Loose, greased wires pass through a fixed steel tube in a robot's base and twist by ±170° as the robot turns. Design the piece that keeps them off the tube's sharp rim. One goes in each end, so we need 1,000 a year.

Measured from the rim, the tube is 60 mm outside and 52 mm in the bore. A groove 53 mm across runs round the bore from 6.5 to 9 mm deep. The wires need at least 40 mm of clear bore. A shaft seal with a 60 mm bore is later passed over the finished end, so nothing may stand outside that diameter. The robot works at 5 to 40 °C but is shipped at down to -20 °C, and the piece must not drop out on the way.

Wires rub here at every turn, so I choose acetal, which is smooth and needs no coating. It is turned from tube; 1,000 a year would hardly repay a mould.

The bore is 44 mm, with 1.5 mm chamfers at both mouths. A 58 mm flange, 5 mm thick, covers the rim and still lets the 60 mm seal pass.

The sleeve is 52.1 mm where it presses into the 52 mm bore. That alone won't hold: from 20 to -20 °C acetal shrinks about 0.2 mm more than steel over this diameter, twice the interference. So a barb of 52.7 mm snaps into the groove, its steep side 7 mm from the rim. Even in the cold it still hooks about 0.25 mm a side. The nose starts at 51.6 mm and ramps up to the barb, which leads it in.

The model, in FreeCAD:

```python
"""Tube liner."""

import FreeCAD as App
import Part
from FreeCAD import Vector

CENTRE_TUBE = (60, 52, 44, 177)  # outside, bore, from, to
LINER_BARB, LINER_BARB_AT = 0.35, 7  # each liner's barb snaps into a groove of the tube: height, distance from the rim

lead = 1.5
inside = (CENTRE_TUBE[1] - 8) / 2
end = (CENTRE_TUBE[1] - 0.4) / 2
barb = CENTRE_TUBE[1] / 2 + LINER_BARB
body = (CENTRE_TUBE[1] + 0.1) / 2
rim = (CENTRE_TUBE[0] - 2) / 2

# A profile of (r, z) with its square outside corners broken.
TUBE_LINER = [
    (inside + lead, -10),
    (end, -10),
    (end, -9.5),
    (barb, -LINER_BARB_AT - 0.5),
    (barb, -LINER_BARB_AT),
    (body, -LINER_BARB_AT),
    (body, 0),
    (rim, 0),  # keeps the wires off the tube's rims
    (rim, 5 - lead),
    (rim - lead, 5),
    (inside + lead, 5),
    (inside, 5 - lead),
    (inside, -10 + lead),
]

points = [Vector(r, 0, z) for r, z in TUBE_LINER]
section = Part.Face(Part.makePolygon(points + points[:1]))
piece = section.revolve(Vector(0, 0, 0), Vector(0, 0, 1), 360)

result = piece
Part.show(result)
```
